A white LED sits behind the left front corner of a quadcopter's nose, and this lens closes the opening in front of it and spreads the light. The opening is seven-sided, 9.3 mm wide and 7.6 mm high, in a wall 1.2 mm thick. It straddles the joint between two shells. Take the joint as height zero, and x outward along the front from the inner end of the opening: above the joint the outer skin leans back 30°, below it the skin leans in by 4°. A post on the lower shell stands 2.65 mm behind the skin at the joint, from x = 6.5 to 9.1, and ends 1.2 mm below the joint. The lens goes in from above before the upper shell closes. It sees daylight and knocks. 100,000 a year.

Opal polycarbonate spreads the light of a single LED and stands knocks, and must be a UV-stabilised grade, since the plain one yellows in daylight; moulding gives the bent face in one shot.

The outline, taken at the back of the lower half, is 0.1 mm smaller than the opening all round. The face follows the two slopes of the skin and stands 0.35 mm proud of them, with the crease between them rounded to 4 mm. The wall is 2.65 mm thick, or up to 2.9 mm at the tab's root, and its back follows the same two slopes. The edge is up to 3.1 mm deep along the mould's pull, and would scrape on its way out if it were straight. So it has 1° of draft, narrowing toward the face: the gap to the shells is 0.09 mm at the back of the upper shell's wall, along the lens's top, and widens to 0.15 mm at the face by the joint. The tab's own sides are only 1.2 mm deep, and stay straight.

No screw is needed, but a drop of glue is. A small tab on the lower half reaches about 0.8 mm past the outer edge, behind the shell's wall. It drops between that wall and the post, which stop the outer end from moving out or in. Nothing catches the inner end, 9 mm away: with 0.1 to 0.15 mm of play on either side, it can swing out by about 1.2 mm before the edges of the opening bind. So a 2 mm drop of glue, of a kind that doesn't craze polycarbonate, joins the inner end to the lower shell, below the joint. Once the upper shell is on, its half of the opening keeps the lens from rising.

The part in CadQuery (millimetres):

```python
"""Left lamp lens. Looks along +z."""

import math
import cadquery as cq

WALL = 1.2  # shells
DRAFT = 1.0
LAMP_BLEND = 4
BROW, JOWL = 30, -4
LAMP_OUTLINE = [(0.3, -3.2), (7.8, -4, 1), (9.2, -2.4, 1), (9.3, 1, 1), (7.6, 2.8, 1), (1.7, 3.5, 0.8), (0.2, 0)]


def on_facet(y, rise, inset):
    """The point (y, z) on a facet that is set back by the inset."""
    angle = math.radians(rise)
    return y, (-inset - y * math.sin(angle)) / math.cos(angle)


def ridge(inset):
    """The point (y, z) where the brow and the jowl meet."""
    middle, half = math.radians((BROW + JOWL) / 2), math.radians((BROW - JOWL) / 2)
    reach = -inset / math.cos(half)
    return reach * math.sin(middle), reach * math.cos(middle)


def lamp_window(grown, lean):
    """The outline, each corner rounded by its radius, extruded and narrowing by the draft angle lean."""
    outline = cq.Wire.makePolygon([c[:2] for c in LAMP_OUTLINE], close=True)
    for u, v, radius in (c for c in LAMP_OUTLINE if len(c) > 2):
        corner = min(outline.Vertices(), key=lambda p: math.hypot(p.X - u, p.Y - v))
        outline = outline.fillet2D(radius, [corner])
    return (
        cq.Workplane("XY")
        .add(outline)
        .toPending()
        .offset2D(grown, "intersection")
        .extrude(3 + 4.6, taper=lean)
        .translate((0, 0, -4.6))
    )


lamp_glass = (
    cq.Workplane("YZ", origin=(-2, 0, 0))
    .polyline([
        on_facet(-6, JOWL, -0.35),
        ridge(-0.35),
        on_facet(6, BROW, -0.35),
        on_facet(6, BROW, 2.3),
        ridge(2.3),
        on_facet(-6, JOWL, 2.3),
    ])
    .close()
    .extrude(14)
    .edges(cq.selectors.NearestToPointSelector((5, 0, 0.4)))
    .fillet(LAMP_BLEND)
    .intersect(lamp_window(0.035, DRAFT))  # the draft has taken off the 0.035 at the back of the lower half
)

catch = (  # behind the wall
    cq.Workplane("YZ", origin=(5, 0, 0))
    .polyline([
        (-2.4, -2.6),
        (-0.3, -2.6),
        on_facet(-0.3, JOWL, WALL + 0.15),
        on_facet(-2.4, JOWL, WALL + 0.15),
    ])
    .close()
    .extrude(10.1 - 5)
)

result = lamp_glass.union(catch)
```
